Here is a small one: the axle of an ankle hinge on a leg brace.

It sits in an aluminium hub with a 7.98 mm bore, 7.2 mm long, and must never turn or creep in it. On each side of the hub is a ball bearing with an 8 mm bore and 13 to 20 µm of radial clearance. The inner rings are 5 mm wide and 10.6 mm outside, so the stack is 17.2 mm long and centred on the hub. Both inner rings have to be held hard against the hub, without touching the shields or outer rings.

The hinge carries up to 520 N at each step and swings through some 50 degrees, for a million steps. Sweat reaches it. Nothing may stand more than 4.5 mm beyond either ring, because the wearer's ankle is on one side and the other leg passes on the other. The yearly need is 40.

One straight diameter can serve both hub and bearings. I grind it to 8.005 mm: a press fit in the 7.98 bore and a light press in the inner rings, which takes about 7 µm of the bearings' clearance. Stainless 303 turns and taps easily, though it resists sweat less well than 304.

A collar at one end, 10.5 mm across and 1.5 thick, bears on the inner ring alone. The other end is tapped M5, 9 mm deep, for a screw and washer. The shank is 17.0 mm long, 0.2 shorter than the stack, so the washer clamps the rings and doesn't bottom on the pin.

Strength is no issue: 260 N acting 2.5 mm from the hub gives about 15 MPa, even with the tapped core. A slim taper at the tapped end starts the pin in the bore.

The part in CadQuery (millimetres):

```python
"""Pivot pin."""

import math
import cadquery as cq

PITCH = {1.6: 0.35, 2: 0.4, 2.5: 0.45, 3: 0.5, 4: 0.7, 5: 0.8, 6: 1, 8: 1.25}
LEAD_IN = 0.3
PIN_SEAT_D = 8.005
BEARING_W = 5
FLANGE_W = 1.1
FORK_T = 14.8
BEARING_SEAT = BEARING_W - FLANGE_W
FLANGE_PLAY = 0.1
BOSS_SPAN = FORK_T + 2 * FLANGE_PLAY - 2 * BEARING_SEAT
PIN_HALF = BOSS_SPAN / 2 + BEARING_W
PIN_LENGTH, COLLAR_D, COLLAR_T, PIN_THREAD = 2 * PIN_HALF - 0.2, 10.5, 1.5, 9
STUB_D, STUB_LENGTH = 6, 13  # an end stub, which this pin goes without


def profile(points):
    """A half section (radius, height) to revolve about Z."""
    return cq.Workplane("XZ").polyline(points).close()


def drilled_depth(d, thread):
    return thread + 3 * PITCH[d]


def blind_thread(d, thread):
    """A tapped blind hole down -Z, with the tap drill's run-out and point."""
    core, depth = (d - PITCH[d]) / 2, drilled_depth(d, thread)
    return profile([
        (0, 0),
        (d / 2, 0),
        (d / 2, -thread),
        (core, -thread),
        (core, -depth),
        (0, -depth - core * math.tan(math.radians(20))),
    ]).revolve(360, (0, 0), (0, 1))


def pin_outside(stub):
    """From the tapped end to the collar; the origin lies under the collar."""
    shank, collar = PIN_SEAT_D / 2, COLLAR_D / 2
    points = [
        (shank - LEAD_IN, -PIN_LENGTH),
        (shank, 2 * LEAD_IN - PIN_LENGTH),
        (shank, 0),
        (collar, 0),
        (collar, COLLAR_T - LEAD_IN),
        (collar - LEAD_IN, COLLAR_T),
    ]
    end = COLLAR_T + STUB_LENGTH
    return points + ([(STUB_D / 2, COLLAR_T), (STUB_D / 2, end - LEAD_IN), (STUB_D / 2 - LEAD_IN, end)] if stub else [])


stub = False

points = pin_outside(stub)
pin = profile([(0, -PIN_LENGTH), *points, (0, points[-1][1])]).revolve(360, (0, 0), (0, 1))
pin = pin.cut(
    blind_thread(5, PIN_THREAD)
    .rotate((0, 0, 0), (1, 0, 0), 180)
    .translate((0, 0, -PIN_LENGTH))
)

result = pin
```
